- Carries a junction box and an air valve on the elbow of a moving robot arm.
- Datum: centre of a machined pad on the elbow, 44 wide × 84 high, X toward the forearm, Y up. The pad has M6 threads at x = −12 and 10, y = −23 and 27.
- Junction box: 140 × 116 × 58, 0.85 kg, centred at (−55, 111). M5 threads in its back at x = −113 and −51, y = 65 and 157.
- A conduit enters the box from behind at (−80, 139) through a gland of 42.
- Valve: 96 × 34, 0.22 kg, centred at (−76, 3), with through holes for M4 at (−88, 13) and (−52, −7).
- Accelerations up to 4 g. Indoor hall; technicians reach round it.
- 300 a year.

Box and valve hang to one side of a small pad, so this is a flat carrier that needs stiffness more than strength. One laser-cut sheet of S235, 150 × 218 and 4 thick, holds both.

At 4 g box, valve and the sheet's own 1.2 kg pull with about 90 N. Taken 111 mm above the pad's centre, they bend the sheet with 10 N m; over the pad's 44 mm width alone that is 85 MPa. A 45 mm lip bent along the lower edge stiffens the sheet across its width, where it stands far out to one side of the pad.

The laser cuts the four 6.6 holes for the pad, four 5.5 holes for the box and a 44 hole that passes the conduit's gland. The valve's two M4 threads are tapped straight into the sheet, so no nuts are needed behind it.

The bracket is tumbled to take off sharp edges and then powder coated.

The model, in FreeCAD:

```python
"""Valve bracket.

It lies on the pad at z = 0; X runs toward the forearm, Y down to the lip and Z away from the elbow.
The origin is the sheet's upper corner, which lies at (-130, 173) from the pad's centre.
BRACKET_X, BRACKET_Y and BRACKET_HOLES (the pad's threads) count from the elbow's joint with Y up; there the pad's centre is (130, 205).
"""

import math

import FreeCAD as App
import Part
from FreeCAD import Vector

CONDUIT_D = 32
BRACKET_X, BRACKET_Y, BRACKET_T, BRACKET_LIP = (0, 150), (160, 378), 4, 45

EAST = Vector(1, 0, 0)


def cut_holes(shape, *table):
    cutters = [
        Part.makeCylinder(d / 2, BRACKET_T + 2, Vector(x, y, -1))
        for points, d in table
        for x, y in points
    ]
    return shape.cut(cutters)


BRACKET_HOLES = [(x, y) for x in (118, 140) for y in (182, 232)]


def angle_sheet(width, long, short, t):
    """A sheet on z = 0, X from 0 to width and Y from 0 to long, bent up at its far edge with an inside radius of one thickness."""
    y, z = long - 2 * t, 2 * t  # the bend's centre
    c = math.sqrt(0.5)
    side = Part.Wire([
        Part.makeLine(Vector(0, 0, 0), Vector(0, y, 0)),
        Part.Arc(Vector(0, y, 0), Vector(0, y + 2 * t * c, z - 2 * t * c), Vector(0, long, z)).toShape(),
        Part.makeLine(Vector(0, long, z), Vector(0, long, short)),
        Part.makeLine(Vector(0, long, short), Vector(0, long - t, short)),
        Part.makeLine(Vector(0, long - t, short), Vector(0, long - t, z)),
        Part.Arc(Vector(0, long - t, z), Vector(0, y + t * c, z - t * c), Vector(0, y, t)).toShape(),
        Part.makeLine(Vector(0, y, t), Vector(0, 0, t)),
        Part.makeLine(Vector(0, 0, t), Vector(0, 0, 0)),
    ])
    return Part.Face(side).extrude(EAST * width)


BRACKET_W, BRACKET_H = BRACKET_X[1] - BRACKET_X[0], BRACKET_Y[1] - BRACKET_Y[0]
JUNCTION_AT = (75, 62)
JUNCTION_SCREWS = [(-58, -46), (4, -46), (-58, 46), (4, 46)]
CONDUIT_INLET = (-25, -28)
VALVE_AT = (54, 170)
VALVE_SCREWS = [(-12, -10), (24, 10)]
BRACKET_CUT_HOLES = ([(x - BRACKET_X[0], BRACKET_Y[1] - y) for x, y in BRACKET_HOLES], 6.6)
JUNCTION_HOLES = ([(JUNCTION_AT[0] + x, JUNCTION_AT[1] + y) for x, y in JUNCTION_SCREWS], 5.5)
CONDUIT_HOLE = ([(JUNCTION_AT[0] + CONDUIT_INLET[0], JUNCTION_AT[1] + CONDUIT_INLET[1])], CONDUIT_D + 12)
VALVE_HOLES = ([(VALVE_AT[0] + x, VALVE_AT[1] + y) for x, y in VALVE_SCREWS], 4)

part = angle_sheet(BRACKET_W, BRACKET_H, BRACKET_LIP, BRACKET_T)
part = cut_holes(part, BRACKET_CUT_HOLES, JUNCTION_HOLES, CONDUIT_HOLE, VALVE_HOLES)

result = part
Part.show(result)
```
